This is the pressure tube, guide and beam of a rodless air cylinder. Heights are from the bore's axis.

- Length 456 mm. Bore 25 mm, for a piston with 24.8 mm lands.
- A 4 mm neck, 4.8 mm over its shoes, passes out through the top along the whole length.
- An inner steel band, 9 by 0.2 mm, seals that opening from inside with its top face at 11.6. Its ends curl upward.
- An outer band, 16 by 0.2 mm, lies flush with the top at 18. The carriage passes at 18.9.
- Two magnet strips, 1.5 by 3 mm, lie beside the opening. End clamps with wings 9 mm across and 1.3 mm thick hook in at the same height.
- Each end takes four M5 screws on a 27 mm square, reaching 14.5 mm in, and a plug with an O-ring.
- Switches clamp to dovetail rails, 8 mm apart and 18.4 mm over the pair.
- 8 bar inside; 300 N at mid-length, held at the ends.
- 3,000 a year.

One constant section with rails, grooves and screw holes calls for extrusion, in 6063. The slot is 5 mm wide, which gives the shoes 0.1 mm a side.

Pressure opens the section about the wall opposite the slot, so that wall is 6.5 mm thick. At 8 bar, 20 N/mm acts 15.75 mm from its middle and gives about 48 MPa.

The die leaves a bridge over the slot. Slitting it lets the profile spring, so bore, band seat and slot keep stock and are broached afterwards, with nothing clamped across them.

The magnet grooves sit behind 1 mm lips. They lie slightly below their mouths' middle, which leaves more metal over the upper lips that the clamps pull on. The 4 mm screw holes come with the profile and are drilled and tapped at the ends. A 30 degree lead-in opens the bore to 26.2 mm for the seals, and a wider recess above it clears the band's curled ends.

CAD program (build123d, mm):

```python
"""Barrel."""

import math
from build123d import *

BORE = 25
STROKE = 300
DEAD_LENGTH = 100  # end face to the carriage's centre at the end of the stroke
LENGTH = STROKE + 2 * DEAD_LENGTH
AXIS_HEIGHT = 21.5
BORE_R = BORE / 2
M5 = (5, 0.8, 4.2)
CAP_LENGTH = 22
SCREW_SQUARE = 27
CARBIDE_POINT = 140
BARREL_LENGTH = LENGTH - 2 * CAP_LENGTH
BODY_HALF, BODY_CORNER, BARREL_WIDTH = 18, 3.5, 40
RAIL_IN, RAIL_OUT, RAIL_UNDERCUT = 4, 9.2, 0.9
SIDE_FLOOR, BOTTOM_FLOOR = 17.3, 19
NOTCH_TO, PROFILE_R = 11.2, 0.4
SLOT = 5
MAGNET_Z, MAGNET_STRIP, MAGNET_MOUTH, MAGNET_LIP, MAGNET_PLAY = 14.8, (1.5, 3), 1.5, 1, 0.2
MAGNET_GROOVE_Z, MAGNET_GROOVE_HEIGHT = 14.55, 3.3  # below the mouths' middle: the upper lips and the roof over them bear the band clamps' screws
PASSAGE_D, PASSAGE_Y, PASSAGE_Z = 4, 7, -15.5  # for the version with both ports at one end
SCREW_PORT_D, BARREL_THREAD, BARREL_DRILL = 4, 18, 20
LEAD_ANGLE, BORE_LEAD_D, SEAT_LEAD, SEAT_LEAD_R = 30, 26.2, 1.1, 2.3  # lead-ins of the bore and of the band's seat
BAND_T = 0.2
INNER_BAND_W, INNER_BAND_Z = 9, 11.4  # width and underside
OUTER_BAND_W, BAND_PLAY = 16, 0.2
SEAT_Z = INNER_BAND_Z + BAND_T
THREAD_LEAD = 0.3


def tan(degrees):
    return math.tan(math.radians(degrees))


def turned(profile, plane=Plane.XZ, axis=Axis.Z):
    """A closed profile on the plane, turned about the axis."""
    with BuildPart() as part:
        with BuildSketch(plane):
            Polygon(*profile, align=None)
        revolve(axis=axis)
    return part.part


def drilled(plane, steps, point=None, mouth=None):
    """The room of a stepped hole that enters the plane against its normal: (diameter, depth) for each step, a drill's point, a 90 degree mouth."""
    outline, top = [(0, 0)], 0
    if mouth:
        top = (mouth - steps[0][0]) / 2
        outline.append((mouth / 2, 0))
    for d, depth in steps:
        outline += [(d / 2, -top), (d / 2, -depth)]
        top = depth
    outline.append((0, -top - (steps[-1][0] / 2 / tan(point / 2) if point else 0)))
    return plane.location * turned(outline)


def facing(origin, normal):
    return Plane(origin, z_dir=normal)


def corners(pitch):
    return [(a * pitch / 2, b * pitch / 2) for a, b in ((1, 1), (-1, 1), (-1, -1), (1, -1))]


def mirrored(half):
    """An outline that is alike on both sides, from its right half."""
    return [*half, *[(-a, b) for a, b in reversed(half)]]


def bore_section(stock=0):
    """The bore with the inner band's flat seat, and the slot."""
    with BuildSketch() as section:
        Circle(BORE_R - stock)
        with Locations((0, SEAT_Z - stock)):
            Rectangle(BORE, BORE, align=(Align.CENTER, Align.MIN), mode=Mode.SUBTRACT)
        Rectangle(SLOT - 2 * stock, BODY_HALF, align=(Align.CENTER, Align.MIN))
    return section.sketch


def barrel_section(stock=0):
    """stock: what the bore, the seat and the slot's walls keep until they are sized."""
    tip = BARREL_WIDTH / 2
    side = [(BODY_HALF, NOTCH_TO), (SIDE_FLOOR, NOTCH_TO - (BODY_HALF - SIDE_FLOOR)), (SIDE_FLOOR, RAIL_OUT - RAIL_UNDERCUT), (tip, RAIL_OUT), (tip, RAIL_IN), (SIDE_FLOOR, RAIL_IN + RAIL_UNDERCUT)]
    bottom = [(RAIL_OUT - RAIL_UNDERCUT, -BODY_HALF), (RAIL_OUT, -AXIS_HEIGHT), (RAIL_IN, -AXIS_HEIGHT), (RAIL_IN + RAIL_UNDERCUT, -BOTTOM_FLOOR)]
    with BuildSketch() as section:
        Polygon(*mirrored([*reversed(bottom), (BODY_HALF, -BODY_HALF), *[(y, -z) for y, z in side], *reversed(side), (BODY_HALF, BODY_HALF)]), align=None)
        square = [v for v in section.vertices() if abs(abs(v.X) - BODY_HALF) + abs(abs(v.Y) - BODY_HALF) < 0.01]
        rails = [v for v in section.vertices() if v not in square]
        fillet(rails, PROFILE_R)
        fillet([v for v in section.vertices() if abs(abs(v.X) - BODY_HALF) + abs(abs(v.Y) - BODY_HALF) < 0.01], BODY_CORNER)
        add(bore_section(stock), mode=Mode.SUBTRACT)
        with Locations((0, BODY_HALF)):  # the outer band's bed
            Rectangle(OUTER_BAND_W + 2 * BAND_PLAY, 2 * BAND_T, mode=Mode.SUBTRACT)
        with Locations((0, MAGNET_Z)):  # grooves that hold the magnet strips behind two lips; their narrow mouths keep grease for the slide shoes
            Rectangle(SLOT + 2 * MAGNET_LIP, MAGNET_MOUTH, mode=Mode.SUBTRACT)
        with Locations((0, MAGNET_GROOVE_Z)), GridLocations(SLOT + 2 * MAGNET_LIP + MAGNET_STRIP[0] + MAGNET_PLAY, 0, 2, 1):
            Rectangle(MAGNET_STRIP[0] + MAGNET_PLAY, MAGNET_GROOVE_HEIGHT, mode=Mode.SUBTRACT)
        with Locations(*corners(SCREW_SQUARE)):
            Circle(SCREW_PORT_D / 2, mode=Mode.SUBTRACT)
        with Locations((PASSAGE_Y, PASSAGE_Z), (-PASSAGE_Y, PASSAGE_Z)):
            Circle(PASSAGE_D / 2, mode=Mode.SUBTRACT)
    return section.sketch


with BuildPart() as barrel:
    extrude(Plane.YZ * barrel_section(), amount=BARREL_LENGTH / 2, both=True)
    for side in (1, -1):
        end = side * BARREL_LENGTH / 2
        for y, z in corners(SCREW_SQUARE):
            add(drilled(facing((end, y, z), (side, 0, 0)), [(M5[0], BARREL_THREAD), (M5[2], BARREL_DRILL)], CARBIDE_POINT, M5[0] + 2 * THREAD_LEAD), mode=Mode.SUBTRACT)
        with BuildSketch(Plane.YZ.offset(end)):  # lead-in for the seals
            Circle(BORE_LEAD_D / 2)
        extrude(amount=-side * 3, taper=LEAD_ANGLE, mode=Mode.SUBTRACT)
        with BuildSketch(Plane.YZ.offset(end)), Locations((0, SEAT_Z + SEAT_LEAD - SEAT_LEAD_R)):  # room for the band's upturned end
            SlotCenterToCenter(INNER_BAND_W + BAND_PLAY, 2 * SEAT_LEAD_R)
        extrude(amount=-side * 3, taper=LEAD_ANGLE, mode=Mode.SUBTRACT)

result = barrel.part
```
